Under the hood of a battery vehicle, this tray carries the control units beside the battery hatch. It is fitted out on the bench and then screwed down as a unit.

The datum is the front inner of four M6 deck threads; x runs rearward and y outward, in mm.

- Deck threads: (0, 0), (440, 0), (0, 88), (440, 88). Spacers hold the tray 30 above the deck.
- Isolator, M4: (40, 2), (40, 86).
- PLC, M4: (81, 44), (205, 44).
- Relay board, M3, to stand clear of the tray: x 221 and 281, y -1 and 89.
- Safety controller, M4: (307, 67), (421, 67).
- Terminal strip, M4: (293, 12), (427, 12).
- Free width: from the hatch at y -23 to a gas spring's foot at y 107.
- About 1.5 kg in all, on a vehicle that shakes. Units must be replaceable from above. 200 a year.

Replacement from above rules out loose nuts, because nobody can hold one in the 30 mm under the tray. Every M4 screw gets a self-clinching nut in a 5.4 mm hole, and the relay board stands on four press-in M3 stand-offs in 4.2 mm holes.

The sheet is 2 mm galvanised steel, laser-cut and folded. It needs no paint, so the threads stay clean.

A flat sheet of this length would drum between its screws. I fold both long sides up 15 mm, which stiffens it the long way; the short ends stay open for cables.

The tray is 470 x 118 mm. That leaves 15 mm from each deck screw to the edges, 8 mm to the hatch and 4 mm to the gas spring's foot. The four deck screws pass through 6.6 mm holes.

The model, in build123d:

```python
"""Logic tray.

x and y are the vehicle's own: the brief's datum, the front inner deck thread, lies at (-560, 213). z = 0 is the tray's underside, 30 above the deck.
"""

import math
from build123d import *

SIDES = (-1, 1)  # left, right
CUT = Mode.SUBTRACT
CLEAR = {3: 3.4, 4: 4.5, 5: 5.5, 6: 6.6, 8: 9, 10: 11, 12: 13.5}  # ISO 273 medium
CLINCH = {3: (4.2, 6.3, 1.5), 4: (5.4, 7.9, 2), 5: (6.4, 8.7, 2), 6: (8.7, 11, 4)}  # self-clinching nuts: hole, body, height
TRAY_X, POWER_TRAY_Y, LOGIC_TRAY_Y = (-575, -105), (-338, -198), (198, 316)  # one on each side of the battery hatch, which stays free
TRAY_T = 2
TRAY_INSET = 15
TRAY_RIM = 15
EAR = 7
PLC = (110, 90, 75, 10)
SMALL_STRIP = (120, 22, 16, 14)
ISOLATOR = (70, 60, 45, 2)
SAFETY = (100, 60, 75, 14)
ISOLATOR_AT, PLC_AT, BOARD_AT, SAFETY_AT, SIGNAL_AT = (-520, 257), (-417, 257), (-309, 257), (-196, 280), (-200, 225)
BOARD_SCREW = (30, 45)


def polar(radius, angle, about=(0, 0)):
    return about[0] + radius * math.cos(math.radians(angle)), about[1] + radius * math.sin(math.radians(angle))


def circle_of(count, pcd, about=(0, 0), first=0):
    return [polar(pcd / 2, first + k * 360 / count, about) for k in range(count)]


def corners_of(dx, dy, about=(0, 0)):
    return [(about[0] + i * dx, about[1] + j * dy) for i in SIDES for j in SIDES]


def ears_of(module, about, along=90):
    return circle_of(2, module[0] + 2 * EAR, about, along)


POWER_TRAY_SCREWS, LOGIC_TRAY_SCREWS = ([(x - i * TRAY_INSET, y - j * TRAY_INSET) for x, i in zip(TRAY_X, SIDES) for y, j in zip(across_tray, SIDES)] for across_tray in (POWER_TRAY_Y, LOGIC_TRAY_Y))
LOGIC_NUTS = ears_of(ISOLATOR, ISOLATOR_AT) + ears_of(PLC, PLC_AT, 0) + ears_of(SAFETY, SAFETY_AT, 0)
SIGNAL_NUTS = ears_of(SMALL_STRIP, SIGNAL_AT, 0)


def across(axis, span):
    return {"x": Plane.YZ.offset(min(span)), "y": Plane.XZ.offset(-max(span)), "z": Plane.XY.offset(min(span))}[axis]


def boss(d, span, points=((0, 0),), axis="z", mode=Mode.ADD):
    with BuildSketch(across(axis, span)) as sketch:
        with Locations(*points):
            Circle(d / 2)
    extrude(sketch.sketch, abs(span[1] - span[0]), mode=mode)


def holes(d, span, points=((0, 0),), axis="z"):
    boss(d, span, points, axis, CUT)


def folded(panels, t, inward, beside=(), relief=0):
    """Sheet of thickness t, bent at an inside radius of t. A panel is the corners of its outer face, with a radius as a fourth number;
    it is folded from the first panel that shares an edge with it. Other shared edges, also with the panels beside, are open corners for a weld."""
    rings = [list(p) for p in (*panels, *beside)]
    edges = lambda ring: [(Vector(a[:3]), Vector(b[:3])) for a, b in zip(ring, ring[1:] + ring[:1])]
    normal = lambda ring: sum((a.cross(b) for a, b in edges(ring)), Vector()).normalized()
    if normal(rings[0]).dot(Vector(inward)) > 0:
        rings[0].reverse()
    for k in range(1, len(rings)):
        if any(e in edges(ring) for ring in rings[:k] for e in edges(rings[k])):
            rings[k].reverse()
    mates = [[next((j for j, other in enumerate(rings) if (b, a) in edges(other)), None) for a, b in edges(ring)] for ring in rings]
    parent = {k: min(j for j in mates[k] if j is not None) for k in range(1, len(panels))}
    flats, solids = [], []
    for k, ring in enumerate(rings[:len(panels)]):
        n, backs = normal(ring), []
        for (a, b), j in zip(edges(ring), mates[k]):
            if j is None:
                backs.append(0)
                continue
            half = math.tan(math.radians(n.get_angle(normal(rings[j])) / 2))
            backs.append(2 * t * half if parent.get(j) == k or parent.get(k) == j else t * half + 0.1)
        ways = [(b - a).normalized() for a, b in edges(ring)]
        flats.append([Vector(c[:3]) + (ways[i] * backs[i - 1] - ways[i - 1] * backs[i]) / n.dot(ways[i - 1].cross(ways[i])) for i, c in enumerate(ring)])
        face = Face(Wire.make_polygon(flats[k]))
        for corner, point in zip(ring, flats[k]):
            if len(corner) > 3:
                face = face.fillet_2d(corner[3], [face.vertices().sort_by_distance(point)[0]])
        solids.append(Solid.extrude(face, -n * t))
    for k, j in parent.items():
        (a, b), (c, d) = ((flats[m][i], flats[m][(i + 1) % len(flats[m])]) for m, i in ((j, mates[j].index(k)), (k, mates[k].index(j))))
        n, along = normal(rings[j]), (b - a).normalized()
        a, b = a + along * (max(0, (d - a).dot(along)) + relief), b + along * (min(0, (c - b).dot(along)) - relief)
        solids.append(Solid.revolve(Face(Wire.make_polygon([a, b, b - n * t, a - n * t])), n.get_angle(normal(rings[k])), Axis(a - n * 2 * t, along)))
    add(solids[0].fuse(*solids[1:]))


def folded_section(points, span, t, axis="z"):
    """A folded length of one section; the points run anticlockwise round its outside."""
    lift = {"x": lambda p, s: (s, *p), "y": lambda p, s: (p[0], s, p[1]), "z": lambda p, s: (*p, s)}[axis]
    (u0, v0), (u1, v1) = points[:2]
    folded([[lift(a, span[0]), lift(b, span[0]), lift(b, span[1]), lift(a, span[1])] for a, b in zip(points, points[1:])], t, lift((v0 - v1, u1 - u0), 0))


def tray_with(span, screws, nuts):
    folded_section([(span[0], TRAY_RIM), (span[0], 0), (span[1], 0), (span[1], TRAY_RIM)], TRAY_X, TRAY_T, "x")
    holes(CLEAR[6], (0, TRAY_T), screws)
    holes(CLINCH[4][0], (0, TRAY_T), nuts)


with BuildPart() as tray:
    tray_with(LOGIC_TRAY_Y, LOGIC_TRAY_SCREWS, LOGIC_NUTS + SIGNAL_NUTS)
    holes(4.2, (0, TRAY_T), corners_of(*BOARD_SCREW, BOARD_AT))  # for M3 press-in stand-offs

result = tray.part
```
